- Joins a bevel crown wheel to the hollow sleeve that it drives, and lets the wheel slide along the sleeve until the tooth backlash is right, then lock.
- Datum: the point where wheel axis and pinion axis cross; places count along the wheel's axis, toward its back.
- Wheel: bore 22 mm from 13 to 21 mm. At 21 mm begins the floor of a recess in its back, at least 73 mm across and 2.5 mm deep.
- Sleeve: 11.96 mm across, ending at 2 mm. A key 3 mm wide stands 1.2 mm out of it from 4 to 20 mm.
- Locking screw: M4 × 5, pressing on the key. It must be reachable with the wheel in place.
- The pinion stays 39 mm or more from the wheel's axis.
- Loads: 5.6 N m; 78 N pushing the wheel toward its back.
- 200 a year.

The hub is turned from free-cutting steel bar and nickel-plated. Press seat, neck and bore are made in one chucking, so the wheel runs true to the sleeve; the keyway is then broached.

The wheel goes on from the front. A 21.8 mm lead guides it onto a knurled 22.02 mm seat, up to a 25 mm neck. The neck stands on the side toward which the teeth push, so the 78 N lands on a shoulder and doesn't work the press fit loose. A 27 mm flange with a rounded rim finishes the back.

The bore is 12 mm, which slides on the sleeve with 0.04 mm of play. At 5.6 N m the key's flank carries 930 N over 1.2 × 13 mm, or 60 MPa.

The front of the hub runs out to 2 mm, well ahead of the wheel. That gives the locking screw a place at 6 mm, in the open and over the key, with 3.5 mm of thread above the keyway.

The part in CadQuery (millimetres):

```python
"""Crown hub. Pressed into the crown wheel up to its neck; z counts from the wheel's apex."""

from math import atan2, cos, hypot, sin
import cadquery as cq

PRESS = 0.02  # on a seat that is pressed in, before its straight knurl is raised
EDGE = 0.4
M4 = 4
SLEEVE_D = 12
CROWN_TEETH, PINION_TEETH, DRIVE_MODULE, DRIVE_FACE = 52, 14, 1.75, 6
CROWN_BACK = 23.5
RECESS = 2.5
FLANGE_D, FLANGE_T, NECK_D = 27, 2.5, 25
HUB_D, HUB_LEAD, HUB_END, HUB_SCREW_AT = 22, 0.2, 2, 6  # the crown hub in and beyond the wheel
KEY = 3
KEYWAY = 1.4

CONE = atan2(CROWN_TEETH, PINION_TEETH)
HEEL = DRIVE_MODULE * hypot(CROWN_TEETH, PINION_TEETH) / 2
TOE = HEEL - DRIVE_FACE


def point(height, reach):
    """Radius and z, at a distance from the apex, of the line that passes the heel so high over the pitch cone."""
    rise = height * reach / HEEL
    return reach * sin(CONE) + rise * cos(CONE), reach * cos(CONE) - rise * sin(CONE)


DISH = point(-1.6 * DRIVE_MODULE, TOE)

steps = (HUB_END, DISH[1], CROWN_BACK - RECESS, CROWN_BACK, CROWN_BACK + FLANGE_T)
hub = cq.Workplane("XY")
for d, start, end in zip((HUB_D - HUB_LEAD, HUB_D + PRESS, NECK_D, FLANGE_D), steps, steps[1:]):
    hub = hub.union(cq.Workplane("XY", origin=(0, 0, start)).circle(d / 2).extrude(end - start))

hub = (
    hub.faces("<Z").edges().chamfer(EDGE)
    .faces(">Z").edges().fillet(FLANGE_T / 2)
    .faces(">Z").workplane(origin=(0, 0, 0)).hole(SLEEVE_D)
)

keyway = cq.Workplane("XY").box(SLEEVE_D / 2 + KEYWAY, KEY, steps[-1], centered=(False, True, False))
screw = cq.Workplane("YZ", origin=(0, 0, HUB_SCREW_AT)).circle(M4 / 2).extrude(HUB_D)

result = hub.cut(keyway).cut(screw)
```
